The mower's display and power button lie in a recess of its rear cover and need a lid against sun, dirt and knocks. The stop button must stay free for a hand.

Datum: x right, y forward, z above ground. The cover's roof line runs through (y,z) = (32,243), (0,246), (-37,242), (-69,228), (-93,209), (-113,188.5) and (-130,177.5), and falls 8 at x ±150. The recess ends at y -125; its walls lean out, so that at the roof it is about 125 wide behind and 125.7 in front. A flat trim strip round it, 10.5 wide and with its inner edges 126 apart, stands 2.2 above the roof.

The hinge has 3 mm pins along x at y 42, z 244, each between ears 14.8 apart, centred on x ±45. The stop cap is 37 across at (0,3), its top at z 253. The lid opens by hand, about 140 degrees, until it rests on the housing ahead. It lives outdoors all year. Quantity: 4,000.

Sunlight decides the material: ASA, moulded 2.4 mm thick. The lid follows the roof's curve 2.4 mm above it, so its underside closes just above the level of the trim. It is 125 mm wide, half a millimetre short of the trim on each side; in front its edges lie 0.3 mm inside those of the recess.

A notch 49 mm wide, open to the front, leaves 6 mm all round the stop cap, so the button can be hit with the lid shut. At the rear a tab reaches about 12 mm past the recess. It comes down on the trim as the closed stop, and nine ribs, 1 mm high, mark where to lift. The finger catches the tab's rear edge, which stands only 0.6 mm past the trim in the middle, 2.4 mm above the roof; the lid weighs about 55 g, so 0.3 N there raises it.

Two knuckles, 14 mm wide and 7 mm across, sit between the hinge ears with 0.4 mm on each side. Their bores are 3.3 mm, to turn freely on the 3 mm pins. The mould parts along the lid's own curve, and two side pins core the knuckles.

The part in CadQuery (millimetres):

```python
"""Display lid."""

import math
import cadquery as cq

ARCH = [(66, 234), (32, 243), (0, 246), (-37, 242), (-69, 228), (-93, 209), (-113, 188.5), (-130, 177.5), (-150, 171.5), (-176, 168.5)]  # y, z
ARCH_CROWN = (150, 8)  # it falls so much at that x
COVER_TOP_Z = 255
CONSOLE = [(0, -128, 200), (62, -117, 20), (62, 80, 5)]
STOP_Y = 3
COLLAR_W = 53
LID_LIFT = 2.4
LID_T = 2.4
LID_FRONT = 37.5
LID_TAB = [(21, -137, 5), (29, -110, 1)]
HINGE_X, HINGE_Y, HINGE_Z, KNUCKLE_W, KNUCKLE_R, HINGE_PIN = 45, 42, 244, 14, 3.5, 3


def both(half):
    """The whole of a symmetric outline."""
    return [*half, *[(-x, y, r) for x, y, r in reversed(half) if x]]


def prism(corners, z0, z1, grow=0):
    """An outline with rounded corners (x, y, radius), grown outward and extruded from z0 to z1."""
    sketch = cq.Workplane(origin=(0, 0, z0)).polyline([(x, y) for x, y, _ in corners]).close()
    if grow:
        sketch = sketch.offset2D(grow, "intersection")
    body = sketch.extrude(z1 - z0)
    for x, y, r in corners:
        body = body.edges(cq.selectors.NearestToPointSelector((x, y, (z0 + z1) / 2))).fillet(r + grow)
    return body


def arch(lift=0):
    """All that lies under a doubly curved roof: its middle line (y, z), its fall to the sides, and an offset."""
    line = cq.Edge.makeSpline([cq.Vector(0, y, z) for y, z in ARCH])
    ways = [(line.positionAt(k / 16), line.tangentAt(k / 16)) for k in range(17)]
    width, fall = ARCH_CROWN
    sections = []
    for x, offset in ((-width, lift - fall), (0, lift), (width, lift - fall)):
        points = [(p.y + t.z * offset, p.z - t.y * offset) for p, t in ways]
        sections.append(
            cq.Workplane("YZ", origin=(x, 0, 0))
            .spline(points, parameters=list(range(17)))
            .lineTo(points[-1][0], 100)
            .lineTo(points[0][0], 100)
            .close()
            .val()
        )
    return cq.Workplane(obj=cq.Solid.makeLoft(sections))


notch = [(COLLAR_W / 2 - 2, STOP_Y - COLLAR_W / 2 + 2, COLLAR_W / 2 - 2.5), (COLLAR_W / 2 - 2, 80, 1)]
front = cq.Workplane(origin=(0, LID_FRONT, 155)).box(200, 100 - LID_FRONT, 110, centered=(True, False, False))
grips = (
    cq.Workplane(origin=(0, -129, 170))
    .rarray(4.4, 1, 9, 1)
    .rect(1.8, 11)
    .extrude(30)
    .edges("|Z")
    .fillet(0.8)
)

lid = (
    prism(both(CONSOLE), 165, COVER_TOP_Z, 0.5)
    .union(prism(both(LID_TAB), 165, COVER_TOP_Z))
    .cut(prism(both(notch), 165, COVER_TOP_Z))
    .cut(front)
    .intersect(arch(LID_LIFT + LID_T))
    .union(grips.intersect(arch(LID_LIFT + LID_T + 1)))
    .cut(arch(LID_LIFT))
)

for s in (1, -1):  # knuckles
    leaf = cq.Workplane(origin=(s * HINGE_X, LID_FRONT - 3, HINGE_Z)).box(
        KNUCKLE_W, HINGE_Y - LID_FRONT + 3, LID_T, centered=(True, False, True)
    )
    axis = cq.Workplane("YZ", origin=(s * HINGE_X - KNUCKLE_W / 2, HINGE_Y, HINGE_Z))
    lid = (
        lid.union(leaf)
        .union(axis.circle(KNUCKLE_R).extrude(KNUCKLE_W))
        .cut(cq.Workplane(axis.plane).circle((HINGE_PIN + 0.3) / 2).extrude(KNUCKLE_W))
    )

result = lid
```
